- Takes the thrust of the M20 screw that tensions a rubber track at its lower idler.
- Datum: the screw's axis, which runs lengthwise.
- Two steel frame plates stand 60 mm apart, 30 mm to each side of the axis. They end 24 mm in front of the post's rear face. For the idler's slide, each has a slot from 32.1 mm below the axis to 32.1 mm above it, open to the rear and ending 5 mm in front of that face. The body of the frame lies above the slot.
- Behind the post, two flat bars join the plates: one from 32.1 to 44.1 mm below the axis, the other from 51 to 59 mm above it. Both end against the post and are to be tied together by it.
- In front, an M20 lock nut, 30 mm across flats, tightens against it.
- The track's guide horns pass 48 mm below the axis.
- Thrust: up to 9.0 kN forward when the track pulls hardest.
- Mud and water; the post is never removed. 200 a year.

This piece is a nut and a frame member in one. A length of 60 x 20 mm flat bar in S355 fills the gap between the plates and welds to them and to both cross bars. It needs only sawing, drilling and tapping.

The post is 103 mm long, from 44.1 mm below the screw to 59 mm above. It covers the full thickness of both bars and stays about 4 mm clear of the track's horns.

At 20 mm thick, the thread is as long as the screw's diameter, and 4 mm of frame plate is left in front for a weld. Taken as a beam held only at the plates, the post sees 9.0 kN x 60 / 4 = 135 N m. Across the tapped hole, 83 x 20 mm of section remains, so the stress is 24 MPa.

The thrust must also pass up beyond the slot, where only a 19 mm strip of each plate stands beside the screw. If the post does this alone, as a cantilever from the slot's upper edge, it sees 9.0 kN x 32.1 mm = 289 N m. On its full 60 x 20 mm that is 72 MPa. This case governs, and S355 of this thickness yields at 345 MPa.

The part in OpenSCAD (millimetres):

```openscad
// Thrust post. Stands across the front ends of the fork's floor (the lower cross bar) and bridge (the upper one), and carries the screw's thrust up into the frame.
//
// The origin is on the screw's axis, in the middle of the post's thickness; y is up and z forward.

$fn = 96;

WELD_GAP = 0.2;  // added to PAD_H for the height of the slot in the frame plates
FRAME_V = 30;
PAD_H = 64;
BLOCK_T = 20;
TENSION_SCREW = 20;
BRIDGE_T = 8;
BRIDGE_Z = 55;
FORK_FLOOR_T = 12;
FORK_SLOT = PAD_H + WELD_GAP;
POST_Z = [-FORK_SLOT / 2 - FORK_FLOOR_T, BRIDGE_Z + BRIDGE_T / 2];  // its foot clears the track's horns with the road wheel at full bump

eps = 0.01;

difference() {
    translate([-FRAME_V, POST_Z[0], -BLOCK_T / 2])
        cube([2 * FRAME_V, POST_Z[1] - POST_Z[0], BLOCK_T]);
    cylinder(d = TENSION_SCREW, h = BLOCK_T + 2 * eps, center = true);
}
```
